Two levers on the side of the milling machine's column choose between twelve spindle speeds. Behind them we want a plate that will carry the speed chart. The lettering is applied later and is not part of this job.

The plate lies on a flat cast panel. From the panel's centre, seen from outside, the lever shafts come through 109 mm to the left and 72 mm to the right, both 16 mm up. Round each stands a boss, 44.4 mm across at the plate, and 12 mm or more above the panel turns a lever hub 58 mm across. The handles reach 126 mm from their shafts and always hang below them.

The panel's own screws must stay reachable. They sit in 15 mm counterbores 194 mm to either side of the centre line, and along a row 276 mm above the centre.

Expect oily hands and some coolant. We order 200 a year.

The handles hang down, so the chart belongs above the levers. The plate is 320 x 364 mm and reaches from 106 mm below the panel's centre to 258 mm above it. That leaves a clear field 320 mm wide and 213 mm high over the hubs. The panel's screws stay free, with 26 mm to the side ones and 10 mm to the top row, so the panel comes off with the plate still on it.

Two 46 mm holes pass the bosses with 0.8 mm all round. The 58 mm hubs cover their edges.

Nothing loads the plate, and the panel backs it everywhere, so 1.5 mm of aluminium 5052 is enough. It does not rust under coolant. Laser cutting needs no tool, which suits 200 a year. Four 4.5 mm holes near the corners, 304 x 348 mm apart, take M4 screws.

CAD program (build123d, mm):

```python
"""Speed plate, seen from outside. The origin is the middle of its back, 76 mm above the panel's centre."""

import math
from build123d import *

CUT = Mode.SUBTRACT
HERE = Location()


def spots(seat, pattern, z=0):
    return [seat * Pos(u, v, z) for u, v in pattern]


def grid(wide, high, nx=2, ny=2):
    return [(wide * (i / (nx - 1) - 0.5) if nx > 1 else 0, high * (j / (ny - 1) - 0.5) if ny > 1 else 0) for j in range(ny) for i in range(nx)]


CLEAR = {3: 3.4, 4: 4.5, 5: 5.5, 6: 6.6, 8: 9, 10: 11, 12: 13.5, 16: 17.5, 20: 22}
CAP_HEAD = {3: 5.5, 4: 7, 5: 8.5, 6: 10, 8: 13, 10: 16, 12: 18, 16: 24}  # ISO 4762
PANEL_Y = 355
SPEED_PLATE_Z = 1317
SPEED_PLATE_HOLES = grid(304, 348)
SHIFT_Y = (246, 427)
SHIFT_Z = 1257


def outline(points):
    """A sketch through the corners (u, v) or (u, v, radius)."""
    corners, path = [Vector(p[0], p[1]) for p in points], []
    for k, (point, here) in enumerate(zip(points, corners)):
        if len(point) < 3:
            path.append((here,))
            continue
        before, after = (corners[k - 1] - here).normalized(), (corners[(k + 1) % len(corners)] - here).normalized()
        half = math.acos(before.dot(after)) / 2
        leg = point[2] / math.tan(half)
        path.append((here + before * leg, here + (before + after).normalized() * (point[2] / math.sin(half) - point[2]), here + after * leg))
    return joined(path)


def joined(path):
    """A face bounded by corners and three-point arcs, with straight lines between them."""
    edges = []
    for this, following in zip(path, path[1:] + path[:1]):
        if len(this) == 3:
            edges.append(Edge.make_three_point_arc(*this))
        if (Vector(this[-1]) - Vector(following[0])).length > 1e-5:
            edges.append(Edge.make_line(this[-1], following[0]))
    return Face(Wire(edges))


def span(size):
    return size if isinstance(size, tuple) else (-size, size)


def across(axis, at):
    return {"X": Plane.YZ.offset(at), "Y": Plane.XZ.offset(-at), "Z": Plane.XY.offset(at)}[axis].location


def prism(axis, points, length, mode=Mode.ADD, seat=HERE):
    """An outline extruded along X (y, z), Y (x, z) or Z (x, y). length: (from, to), or a half length."""
    start, end = sorted(span(length))
    place = seat * across(axis, end if axis == "Y" else start)
    extrude(outline(points).moved(place), end - start, dir=Plane(place).z_dir, mode=mode)


def oblong(u, v, r=0):
    (u0, u1), (v0, v1) = span(u), span(v)
    return [(a, b, r) if r else (a, b) for a, b in ((u0, v0), (u1, v0), (u1, v1), (u0, v1))]


def block(x, y, z, r=0, axis="Z", mode=Mode.ADD, seat=HERE):
    """A box between limits, its edges along the axis rounded by r."""
    u, v, length = {"X": (y, z, x), "Y": (x, z, y), "Z": (x, y, z)}[axis]
    prism(axis, oblong(u, v, r), length, mode, seat)


def pattern(solid, seats, mode):
    add([solid.moved(seat) for seat in (seats if isinstance(seats, list) else [seats])], mode=mode)


def rod(d, z0, z1, seats=HERE, mode=Mode.ADD):
    pattern(Solid.make_cylinder(d / 2, z1 - z0, Plane.XY.offset(z0)), seats, mode)


def bore(d, z0, z1, seats=HERE):
    rod(d, z0, z1, seats, CUT)


def turned(points, seats=HERE, mode=Mode.ADD):
    """A profile (radius, z) revolved about each seat's axis."""
    pattern(Solid.revolve(outline(points).moved(Plane.XZ.location), 360, Axis.Z), seats, mode)


def stepped(start, *steps, hole=0, edge=0.5, seats=HERE, mode=Mode.ADD):
    """A shaft or bore from start, in steps of (diameter, up to z); a shaft is chamfered at both ends."""
    edge, points, z = edge * (mode != CUT), [], start
    for d, end in steps:
        points, z = points + [(d / 2, z), (d / 2, end)], end
    if edge:
        points = [(points[0][0] - edge, start), (points[0][0], start + edge), *points[1:-1], (points[-1][0], z - edge), (points[-1][0] - edge, z)]
    r, lead_in = hole / 2, edge * (hole > 0)
    turned([(r + lead_in, start), *points, (r + lead_in, z), *([(r, z - lead_in), (r, start + lead_in)] if lead_in else [])], seats, mode)


def drilled(holes, d, thick, sink=0, seat=HERE):
    """Clearance holes through a flange from z = 0 to thick, counterbored by sink."""
    steps = [(CLEAR[d], thick - sink), (CAP_HEAD[d] + 1 + (d > 6), thick)] if sink else [(CLEAR[d], thick)]
    stepped(0, *steps, seats=spots(seat, holes), mode=CUT)


with BuildPart() as plate:
    block(160, 182, (0, 1.5), 4)
    bore(46, 0, 1.5, spots(HERE, [(y - PANEL_Y, SHIFT_Z - SPEED_PLATE_Z) for y in SHIFT_Y]))
    drilled(SPEED_PLATE_HOLES, 4, 1.5)

result = plate.part
```
